Three standard servos (case 40.4 x 20) turn the wrist of a robotic hand through nested vertical shafts. This housing holds them. The datum is the shafts' axis and the housing's underside.

- Outputs 25 mm from the axis at 132°, 11° and -97°; the cases' near ends point to 71°, -54° and 180°; ears rest at 31.4, 39.6 and 47.8 mm.
- Each pinion's top runs on a dowel in the lid, which must set the servo's place.
- The lid sits at 61 mm, located by 3 mm dowels at (-40.5, 2.5), (41.2, -13.2) and (2, -38.5).
- Three tongues of the lid reach 11.4 mm down inside the wall. 2.5 mm countersunk screws hold them from outside, 53.4 mm up, at (-31.5, -23.5), (29.4, 29) and (-39.9, 26.4).
- The inner shaft's 17.4 mm foot, 6.4 long, stands here, its gear's underside at 59 mm. Sheaths pass its 14 mm bore.
- Three 2.9 mm screws go down into the shell at (-37, 10.6), (34.6, 10.6) and (-3, 38.4).
- Outline 90 x 86, shared with the shell.
- Servos reach 60 °C and give 0.9 N m.
- Ten a year.

Servos at 60 °C rule out PLA, which softens there, so this is printed in ABS, on its floor.

A print cannot place gears well enough. The column's 17.5 mm bore and the three dowel holes are therefore cut afterwards in one set-up, which ties the lid to the shaft's axis. The foot runs with 0.1 mm of play. The column is 22.6 mm across and ends 0.05 mm under the gear. Its 14 mm way for the sheaths flares to 18 mm at the bottom.

The servos must follow the lid's dowels, so each pocket leaves 0.5 mm all round. The ears are screwed tight once the pinion is centred. Walls under the ears, with cheeks round the case's corners and ribs to the outside, take the torque.

The floor is 3.4 mm thick. It has two 16 mm air holes under each servo and a slot that passes the plug. More slots in the back wall let in air.

CAD program (FreeCAD, mm):

```python
"""Servo housing. The shafts' axis is the z axis, and the underside lies at z = 275."""

import math
import FreeCAD as App
import Part
from FreeCAD import Vector

FAR = 60  # a cut that goes right through
RUNNING, OIL_GAP = 0.1, 0.05  # on a machined journal, and between greased thrust faces
LEAD_IN = 0.4
M3_CLEAR = 3.2
PILOT = 2.3  # for a 2.9 thread-forming screw
FOREARM_TOP = 365
WALL = 2
FRONT_WALL = -35 - WALL
LOBES = [(-22.5, FRONT_WALL, 3), (-10, FRONT_WALL, 4), (2, -44, 14), (14, FRONT_WALL, 4), (37, FRONT_WALL, 3), (37, -28, 1), (48, -12, 28),
         (37, 22, 30), (13, 44, 5), (-25, 44, 7), (-46, 20, 30), (-41.5, -16, 10), (-27.5, -26.5, 3)]  # corners and their radii
GEAR_HOUSING_BOTTOM = FOREARM_TOP - 29
SERVO_HOUSING_BOTTOM = FOREARM_TOP - 90
SERVO_HOUSING_FLOOR = 3.4
SIDE_SCREW = 7.6  # from the seam
HOUSING_TABS = [(-33, -25.6), (34, 34), (-44, 29)]
SEAM_DOWELS = [(-49, 1.4), (49, -15), (2, -46)]
SEAM_DOWEL = 3
SEAM_INSET = 3.3
SEAM_GRIP = 0.03
SEAM_SUNK = 5
SEAM_BOSS = 6.4
SEAM_BOSS_LENGTH = 9
SHELL_RIBS = [(-37, 10.6), (34.6, 10.6), (-3, 38.4)]
VENT_WIDTH, VENT_HEIGHT = 3.6, 22
BACK_VENTS = [(-18.5, 50), (-12, 50), (4.5, 50), (10.5, 50)]
HOUSING_VENT_LEVELS = (293, 320)
FLOOR_VENT = 16
SERVO_LENGTH = 40.4
SERVO_WIDTH = 20
SERVO_NOSE = 10.1  # from the output to the nearer end
SERVO_EARS = 54.5
SERVO_HOLES = 49.5
SERVO_HOLES_ACROSS = 10
SERVO_MID = SERVO_NOSE - SERVO_LENGTH / 2
LEAD_NOTCHES = [(3, 6.2), (4.4, 4.5)]  # depth and width of the way for a lead's strain relief, and for its bend
SERVO_PLAY, CRADLE_WALL, CRADLE_CHEEK, CRADLE_END = 0.5, 1.8, 4, 7.6
CRADLE_FOOT, CRADLE_HEAD = 2.4, 10  # its end walls are thinner below the screws
WRIST_EARS = [(0, 1, 2, 3), (0, 1, 3), (0, 1, 2)]  # the holes that are screwed; the lowest servo's ears pass two corners of the others
MODULE = 1
GEAR_TEETH = 30
PINION_TEETH = 20
GEAR_DISTANCE = MODULE * (GEAR_TEETH + PINION_TEETH) / 2
GEAR_PITCH = 8.2
TOP_GEAR = FOREARM_TOP - 14.6  # its underside
PINION_RISE = 27.6  # from the servo's ears to the teeth
JOURNAL, COLUMN = 6.4, 22.6  # the inner shaft's foot and the column that carries it
LEGS = {"top": (17.4, 14, 31, 14.4, -150, 161, -12), "middle": (21.2, 18, 33.2, 15, 90, 36, -10.5), "bottom": (24.8, 21.8, 36, 17.4, -30, -90, -3)}


def sin(angle):
    return math.sin(math.radians(angle))


def cos(angle):
    return math.cos(math.radians(angle))


def polar(radius, angle, z=0.0):
    return Vector(radius * cos(angle), radius * sin(angle), z)


def facing(origin, z_dir, x_dir):
    return App.Placement(origin, App.Rotation(x_dir, z_dir.cross(x_dir), z_dir))


FRONTAL = App.Placement(Vector(0, 0, 0), App.Rotation(Vector(1, 0, 0), 90))  # profiles in x and z


def contour(corners):
    """A face through corners (x, y) or (x, y, radius)."""
    points = [Vector(c[0], c[1], 0) for c in corners]
    starts, middles, ends = [], [], []
    for i, corner in enumerate(corners):
        point = points[i]
        if len(corner) > 2:
            radius = corner[2]
            back = (points[i - 1] - point).normalize()
            ahead = (points[(i + 1) % len(points)] - point).normalize()
            half = back.getAngle(ahead) / 2
            starts.append(point + back * (radius / math.tan(half)))
            middles.append(point + (back + ahead).normalize() * (radius / math.sin(half) - radius))
            ends.append(point + ahead * (radius / math.tan(half)))
        else:
            starts.append(point)
            middles.append(None)
            ends.append(point)
    edges = []
    for i in range(len(corners)):
        if middles[i] is not None:
            edges.append(Part.Arc(starts[i], middles[i], ends[i]).toShape())
        edges.append(Part.LineSegment(ends[i], starts[(i + 1) % len(corners)]).toShape())
    return Part.Face(Part.Wire(edges))


def slab(shape, low, high, at=App.Placement()):
    """A face, or a list of corners, extruded between two heights over a frame's xy plane."""
    face = contour(shape) if isinstance(shape, list) else shape
    return face.translated(Vector(0, 0, low)).extrude(Vector(0, 0, high - low)).transformed(at.toMatrix())


def plate(shape, front, back):
    """A profile in x and z, extruded between two values of y."""
    return slab(shape, -back, -front, FRONTAL)


def block(xs, ys, zs, at=App.Placement()):
    corner = Vector(min(xs), min(ys), min(zs))
    box = Part.makeBox(abs(xs[1] - xs[0]), abs(ys[1] - ys[0]), abs(zs[1] - zs[0]), corner)
    return box.transformed(at.toMatrix())


def rod(start, end, diameter, at=App.Placement()):
    start, end = Vector(*start), Vector(*end)
    return Part.makeCylinder(diameter / 2, (end - start).Length, start, end - start).transformed(at.toMatrix())


def round_body(profile, at=App.Placement()):
    """A profile (radius, z) revolved about the frame's z."""
    face = contour(profile).transformed(FRONTAL.toMatrix())
    return face.revolve(Vector(0, 0, 0), Vector(0, 0, 1), 360).transformed(at.toMatrix())


def seat_bore(diameter, depth, at, lead_in=LEAD_IN):
    """A seat below the frame's z = 0, with a lead-in."""
    r = diameter / 2
    return round_body([(0, 1), (r + lead_in, 1), (r + lead_in, 0), (r, -lead_in), (r, -depth), (0, -depth)], at)


def countersink(at):
    """For a 2.5 countersunk screw through a wall."""
    turn = App.Placement(Vector(0, 0, 0), App.Rotation(Vector(0, 0, 1), 45))
    return round_body([(0, 1), (3.6, 1), (1.4, -1.2), (1.4, -WALL - 0.6), (0, -WALL - 0.6)], at * turn)


def lobes(inset=0.0):
    """The forearm's section."""
    section = contour(LOBES)
    return section.makeOffset2D(-inset) if inset else section


def on_wall(near, z):
    """A frame on the forearm's skin, z outward and y up."""
    outside = Vector(near[0], near[1], 0)
    point = lobes().OuterWire.distToShape(Part.Vertex(outside))[1][0][0]
    normal = (outside - point).normalize()
    return facing(point + Vector(0, 0, z), normal, Vector(0, 0, 1).cross(normal))


def seam_mouth(near, way):
    """On the seam with the lid, with z out of this housing (way 1) or out of the lid, and x toward the wall."""
    wall = on_wall(near, GEAR_HOUSING_BOTTOM)
    return facing(wall.multVec(Vector(0, 0, -SEAM_INSET)), Vector(0, 0, way), wall.Rotation.multVec(Vector(0, 0, 1)))


def seam_bosses(body, way, diameter, depth):
    """For the dowels. Each runs out into the wall at 45 degrees, and so prints without support."""
    for mouth in [seam_mouth(near, way) for near in SEAM_DOWELS]:
        half, wall = SEAM_BOSS / 2, SEAM_INSET - WALL / 2
        boss = rod((0, 0, 0), (0, 0, -FAR), SEAM_BOSS)
        boss = boss.fuse(block((0, wall), (-half, half), (-FAR, 0))).removeSplitter()
        boss = boss.common(plate([(-half, 0), (wall, 0), (wall, -SEAM_BOSS_LENGTH - half - wall), (-half, -SEAM_BOSS_LENGTH)], -FAR, FAR))
        body = body.fuse(boss.transformed(mouth.toMatrix())).removeSplitter()
        body = body.cut(seat_bore(diameter, depth, mouth, 0.3))
    return body


def vent(at, height, depth=WALL + 0.6):
    """An upright slot with pointed ends, too narrow for a finger."""
    w, h = VENT_WIDTH / 2, height / 2
    return slab([(0, -h - w), (w, -h), (w, h), (0, h + w), (-w, h), (-w, -h)], -depth, 1, at)


def vents(columns, levels, height=VENT_HEIGHT):
    return [vent(on_wall(near, z), height) for near in columns for z in levels]


def lead_notch(servo, depth):
    """Lets a servo's lead and its strain relief pass as the case slides in."""
    return [block((SERVO_NOSE, SERVO_NOSE + deep), (-wide / 2, wide / 2), (-depth, 0), servo) for deep, wide in LEAD_NOTCHES]


def tier(leg):
    """0 for "top", whose shaft is the innermost and whose gear is the lowest."""
    return list(LEGS).index(leg)


def gear_level(leg):
    return TOP_GEAR - (2 - tier(leg)) * GEAR_PITCH


def wrist_servo(leg):
    side, shift = LEGS[leg][5:]
    output = polar(math.sqrt(GEAR_DISTANCE ** 2 - shift ** 2), side) + polar(shift, side + 90, gear_level(leg) - PINION_RISE)
    return App.Placement(output, App.Rotation(Vector(0, 0, 1), side - 90))


EAR_HOLES = [(SERVO_MID + x * SERVO_HOLES / 2, y * SERVO_HOLES_ACROSS / 2) for y in (1, -1) for x in (-1, 1)]
LEAD_DROP = SERVO_NOSE + 5  # where a wrist servo's lead goes through the floor
HOUSING_SCREWS = [on_wall(near, GEAR_HOUSING_BOTTOM - SIDE_SCREW) for near in HOUSING_TABS]
COLUMN_TOP = gear_level("top") - OIL_GAP

floor = SERVO_HOUSING_BOTTOM + SERVO_HOUSING_FLOOR
shaft, bore = LEGS["top"][:2]
long, wide = SERVO_LENGTH / 2 + SERVO_PLAY, SERVO_WIDTH / 2 + SERVO_PLAY
servos = [(wrist_servo(leg), floor - wrist_servo(leg).Base.z) for leg in LEGS]

walls = []  # a wall under each ear, with two cheeks round the case's corners and a rib to the outside
for servo, drop in servos:
    for end in (-1, 1):
        at = servo * App.Placement(Vector(SERVO_MID + end * long, 0, 0), App.Rotation())
        wall = [(0, 0), (CRADLE_END, 0), (CRADLE_END, -CRADLE_HEAD), (CRADLE_FOOT, CRADLE_FOOT - CRADLE_END - CRADLE_HEAD), (CRADLE_FOOT, drop), (0, drop)]
        walls.append(slab([(end * x, z) for x, z in wall], CRADLE_WALL - wide, wide - CRADLE_WALL, at * FRONTAL))
        walls.append(block((-end * CRADLE_CHEEK, end * CRADLE_WALL), (-wide - CRADLE_WALL, wide + CRADLE_WALL), (drop, -CRADLE_HEAD), at))
        walls.append(block((0, end * CRADLE_WALL), (0, wide + 15), (drop, 0), at))
cradles = walls[0].multiFuse(walls[1:]).removeSplitter()
cradles = cradles.common(slab(lobes(WALL / 2), floor, GEAR_HOUSING_BOTTOM))

housing = slab(lobes(), SERVO_HOUSING_BOTTOM, GEAR_HOUSING_BOTTOM)
housing = housing.cut(slab(lobes(WALL), floor, GEAR_HOUSING_BOTTOM))
housing = housing.fuse(cradles).removeSplitter()
housing = seam_bosses(housing, 1, SEAM_DOWEL - SEAM_GRIP, SEAM_SUNK)
for servo, drop in servos:
    housing = housing.cut(block((SERVO_MID - long, SERVO_MID + long), (-wide, wide), (drop, FAR), servo))
    housing = housing.cut(block((SERVO_MID - SERVO_EARS / 2 - SERVO_PLAY, SERVO_MID + SERVO_EARS / 2 + SERVO_PLAY), (-wide, wide), (0, FAR), servo))
housing = housing.fuse(rod((0, 0, floor), (0, 0, COLUMN_TOP), COLUMN)).removeSplitter()

cuts = [
    seat_bore(shaft + RUNNING, JOURNAL + 1, App.Placement(Vector(0, 0, COLUMN_TOP), App.Rotation())),
    round_body([(0, COLUMN_TOP), (bore / 2, COLUMN_TOP), (bore / 2, floor + 4), (bore / 2 + 2, SERVO_HOUSING_BOTTOM), (0, SERVO_HOUSING_BOTTOM)]),
]
for (servo, drop), screwed in zip(servos, WRIST_EARS):
    for x, y in [EAR_HOLES[k] for k in screwed]:
        cuts.append(rod((x, y, 0), (x, y, -9), PILOT, servo))
        cuts.append(rod((x, y, 0), (x, y, FAR), 7.4, servo))  # room for the washer
    cuts.extend(lead_notch(servo, -drop))
    cuts.append(block((LEAD_DROP - 4.6, LEAD_DROP + 4.4), (-2.25, 2.25), (drop - SERVO_HOUSING_FLOOR, 0), servo))  # passes the plug
    for x in (-1, 1):
        cuts.append(rod((SERVO_MID + x * long / 2, 0, drop - SERVO_HOUSING_FLOOR), (SERVO_MID + x * long / 2, 0, drop), FLOOR_VENT, servo))
for x, y in SHELL_RIBS:
    cuts.append(rod((x, y, SERVO_HOUSING_BOTTOM), (x, y, floor), M3_CLEAR))
    cuts.append(rod((x, y, floor), (x, y, COLUMN_TOP), 6.2))
for screw in HOUSING_SCREWS:
    cuts.append(countersink(screw))
cuts.extend(vents(BACK_VENTS, HOUSING_VENT_LEVELS))
for tool in cuts:
    housing = housing.cut(tool)

result = housing.removeSplitter()
Part.show(result)
```
